Datum: a robot's spindle axis, z = 0 on the top faces of the forearm casting, x forward, mm.
- Job: hold the turning ball screw nut above its belt pulley, in line with a second nut in the casting.
- Nut: flange Ø78 x 6, underside at z 7, six M4 on Ø70.
- Pulley: hangs on the nut, Ø51.2, its top at z 2, up to 4,000 rpm.
- Casting: M4 threads at (-44, ±39) and (36.5, ±25.5); 4 mm dowels at (-53, ±39), standing 6 high.
- Two M3 posts of a small circuit board at (-47, ±19).
- Cover: leaves 43 to each side at the axis and 45 ahead.
- Thrust 440 N at peak, up and down.
- The plate comes off with the spindle for service and must return to the same place. 1,200 a year.

Alignment with the lower nut matters most here; the thrust is small. I mill the plate from 6061, with nut seat, dowel hole, dowel slot and outline in one set-up, so their positions don't depend on re-clamping.

The plate is 9 mm thick. A Ø78 seat, 2 mm deep, centres the nut's flange and leaves 7 mm under it for the M4 threads. The bore is Ø54, because the pulley's upper rim reaches 2 mm into the plate and needs 1.4 mm round it.

The first dowel enters a round hole and places the plate. The second enters a slot 5 x 4 mm that points at the first, so it only stops rotation. Two round holes would jam on any error in their spacing. The outline tapers forward inside the cover, and two M3 threads take the board's posts.

The model, in FreeCAD:

```python
"""Nut plate."""

import math
import FreeCAD as App
import Part
from FreeCAD import Vector


def polar(radius, angle, x=0, y=0):
    return x + radius * math.cos(math.radians(angle)), y + radius * math.sin(math.radians(angle))


def circle_of(pcd, count, start=0, x=0):
    return [polar(pcd / 2, start + 360 * k / count, x) for k in range(count)]


def both_sides(*spots):
    return [(x, side * y) for x, y in spots for side in (-1, 1)]


LINK_1, LINK_2 = 325, 275
J4_X = LINK_1 + LINK_2
LEAD_IN = 0.5  # chamfer at seats and spigots
CLEAR = {3: 3.4, 4: 4.5, 5: 5.5, 6: 6.6}
LIP_TOP = 272
NUT_SCREWS = 6
SCREW_NUT = dict(seat=62, flange=78, pcd=70, ring=24, barrel=(-8, 42))
SCREW_NUT_Z = 279
NUT_PLATE, NUT_PLATE_CORNER, NUT_PLATE_T, NUT_PLATE_BORE = [(-58, 44.5), (0, 42.3), (42.5, 32)], 5, 9, 54
NUT_PLATE_SCREWS, NUT_PLATE_DOWELS = both_sides((-44, 39), (36.5, 25.5)), both_sides((-53, 39))
NUT_PLATE_SLOT = 5, 4  # the first dowel places the plate, and the second clocks it in a slot that points at the first
ARM_BOARD_X = 553
ARM_BOARD_HOLES = [(-19, 0), (19, 0)]
ARM_BOARD_POSTS = [(ARM_BOARD_X - J4_X + y, -x) for x, y in ARM_BOARD_HOLES]


def whole(half):
    """The corners of a symmetric outline, anticlockwise, from those on its +y side."""
    return [(x, -y) for x, y in half] + [(x, y) for x, y in half[::-1] if y]


def rounded(corners, height, radius):
    """A polygonal plate with round corners."""
    points = [Vector(x, y, 0) for x, y in corners]
    block = Part.Face(Part.makePolygon(points + points[:1])).extrude(Vector(0, 0, height))
    uprights = [e for e in block.Edges if e.BoundBox.ZLength > height / 2]
    return block.makeFillet(radius, uprights)


def seat(d, mouth, floor):
    """The room of a bore that opens upward, with a lead-in at its mouth."""
    room = Part.makeCylinder(d / 2, mouth - floor, Vector(0, 0, floor))
    lead_in = Part.makeCone(d / 2, d / 2 + LEAD_IN, LEAD_IN, Vector(0, 0, mouth - LEAD_IN))
    return room, lead_in


def slot(x, y, length, width, height):
    """The room of a slot along y, from its overall length and width."""
    r, h = width / 2, (length - width) / 2
    a, b = Vector(x + r, y - h, 0), Vector(x + r, y + h, 0)
    c, d = Vector(x - r, y + h, 0), Vector(x - r, y - h, 0)
    outline = Part.Wire([
        Part.LineSegment(a, b).toShape(),
        Part.Arc(b, Vector(x, y + h + r, 0), c).toShape(),
        Part.LineSegment(c, d).toShape(),
        Part.Arc(d, Vector(x, y - h - r, 0), a).toShape(),
    ])
    return Part.Face(outline).extrude(Vector(0, 0, height))


plate = rounded(whole(NUT_PLATE), NUT_PLATE_T, NUT_PLATE_CORNER)
plate = plate.cut(Part.makeCylinder(NUT_PLATE_BORE / 2, NUT_PLATE_T))
for room in seat(SCREW_NUT["flange"], NUT_PLATE_T, SCREW_NUT_Z - LIP_TOP):
    plate = plate.cut(room)
for spots, d in ((NUT_PLATE_SCREWS, CLEAR[4]), (NUT_PLATE_DOWELS[:1], 4), (ARM_BOARD_POSTS, 3), (circle_of(SCREW_NUT["pcd"], NUT_SCREWS), 4)):
    for x, y in spots:
        plate = plate.cut(Part.makeCylinder(d / 2, NUT_PLATE_T, Vector(x, y, 0)))
plate = plate.cut(slot(*NUT_PLATE_DOWELS[1], *NUT_PLATE_SLOT, NUT_PLATE_T))

result = plate
Part.show(result)
```
